- Where a robot's right arm swings, the body's skin is cut off flat, 243 from the middle, and left open. This part closes it.
- Heights are from the floor, y to the back. The flat runs from about 704 to 1,092 high. It spans y −90 to 74 at height 790, −95 to 82 at 880, −82 to 73 at 970 and −61 to 54 at 1,040. The opening is 3 to 6 smaller all round.
- Two steel angles, 243.5 from the middle, are tapped M3 at y 8, heights 863 and 1,049.
- The arm's hub, 42 across, turns at y 8, height 1,017. A fixed 12 mm post stands 38 below it.
- The arm's flat back sweeps past at 251. Its tip swells inward, and passes the lowest 10 mm of the flat at about 250.5.
- The edge should show as a dark line round the arm.

The panel sits in a narrow gap: angles at 243.5, moving arm at 251. A flat 3 mm sheet leaves 4.5 to the arm, and that gap stays the same at every arm angle because both faces are flat. Only at the panel's lowest 10 mm does the arm's tip come closer, to 4. Screw heads would eat into it, so the two M3 screws are countersunk.

Black ABS sheet gives the dark line by its own cut edge, without paint. A CNC router follows the curved outline with no special tool, and sinks the two screw holes in the same setting. The sheet must not be laser-cut: ABS melts and chars at the edge, which shows here, and gives off hydrogen cyanide.

The outline matches the full flat, so it covers the cut edge of the skin by about 3 mm or more all round. The hub gets a 44 mm hole, 1 mm clear on every side, as it turns and must not rub. The post gets 16 mm, 2 mm clear, so that it never loads the panel when the arm hits its stop.

CAD program (build123d, mm):

```python
"""Right flank panel. x runs to the robot's front, y up from the floor, z outward from the panel's inner face."""

import math
from build123d import *

CLEAR = {2: 2.4, 3: 3.4, 4: 4.5, 5: 5.5, 6: 6.6, 8: 9}  # clearance holes, ISO 273 medium
SINK = {3: 6.8, 4: 9, 6: 13.5}  # countersinks for ISO 10642
FRAME_Y = 8  # the arm's axis, the post and both screws
TORSO = [(330, 171, 171, 171, 2), (378, 171, 171, 171, 2), (415, 172, 167, 164, 2), (460, 177, 167, 155, 2), (540, 195, 186, 149, 2), (620, 220, 207, 154, 2.1),
         (700, 242, 216, 165, 2.2), (790, 258, 214, 175, 2.35), (880, 261, 206, 178, 2.38), (970, 258, 191, 170, 2.38), (1040, 254, 168, 150, 2.3),
         (1090, 244, 139, 122, 2.2), (1116, 220, 114, 98, 2.1), (1134, 158, 86, 76, 2), (1144, 58, 56, 54, 2)]
SIDE_X = 243  # flat flanks behind the arms
PANEL_Z = 870
SHOULDER_Z = 1017
CHEST_SHELF_TOP = 845
YOKE_Z = SHOULDER_Z + 50
FLANK_T = 3
CLEAT_HOLE = 18
FLANK_SCREW_Z = (CHEST_SHELF_TOP + CLEAT_HOLE, YOKE_Z - CLEAT_HOLE)
ARM_STOP_R, ARM_STOP_D = 38, 12  # a post below the axis, in a slot of the arm's backing
HUB_D = 42


def through(rows):
    """A smooth curve through the rows, as a function of 0 to 1 along it."""
    steps = [math.hypot(b[0] - a[0], max(abs(q - p) for p, q in zip(a[1:], b[1:]))) for a, b in zip(rows, rows[1:])]
    rates = [[(q - p) / h for p, q in zip(a, b)] for a, b, h in zip(rows, rows[1:], steps)]
    slopes = [*rates, rates[-1]]
    for _ in range(30):  # even curvature across each row
        for k in range(1, len(rates)):
            g, h = steps[k - 1], steps[k]
            slopes[k] = [(h * (3 * p - a) + g * (3 * q - b)) / (2 * (g + h)) for p, q, a, b in zip(rates[k - 1], rates[k], slopes[k - 1], slopes[k + 1])]

    def at(v):
        s, k = v * sum(steps), 0
        while k < len(steps) - 1 and s > steps[k]:
            s, k = s - steps[k], k + 1
        t, h = s / steps[k], steps[k]
        return [(1 + 2 * t) * (1 - t) ** 2 * a + t * (1 - t) ** 2 * h * p + t * t * (3 - 2 * t) * b + t * t * (t - 1) * h * q for a, b, p, q in zip(rows[k], rows[k + 1], slopes[k], slopes[k + 1])]
    return at


def solve(rising, low=0.0, high=1.0):
    """Where a rising function passes zero."""
    for _ in range(30):
        mid = (low + high) / 2
        low, high = (mid, high) if rising(mid) < 0 else (low, mid)
    return mid


torso_row = through(TORSO)


def closed(points):
    return Wire([Edge.make_spline([Vector(p) for p in points], periodic=True, parameters=list(range(len(points) + 1)))])


def torso_level(z):
    return solve(lambda v: torso_row(v)[0] - z)


def flank_outline(x=SIDE_X):
    """Where a flat flank cuts the torso, as (y, z)."""
    widest = torso_level(PANEL_Z)
    low, high = solve(lambda v: torso_row(v)[1] - x, 0, widest), solve(lambda v: x - torso_row(v)[1], widest, 1)
    points = []
    for k in range(36):
        z, half, front, back, n = torso_row(low + (high - low) * (1 - math.cos(math.pi * k / 18)) / 2)
        points.append(((back if k < 18 else -front) * max(1 - (x / half) ** n, 0) ** (1 / n) * bool(k % 18), z))
    return points


side = -1

with BuildPart() as panel:
    extrude(Face(closed([(side * y, z) for y, z in flank_outline()])), FLANK_T, dir=(0, 0, 1))
    with Locations((side * FRAME_Y, SHOULDER_Z)):
        Hole(HUB_D / 2 + 1)
    with Locations((side * FRAME_Y, SHOULDER_Z - ARM_STOP_R)):
        Hole(ARM_STOP_D / 2 + 2)
    with Locations(*[(side * FRAME_Y, z, FLANK_T) for z in FLANK_SCREW_Z]):
        CounterSinkHole(CLEAR[3] / 2, SINK[3] / 2, counter_sink_angle=90)

result = panel.part
```
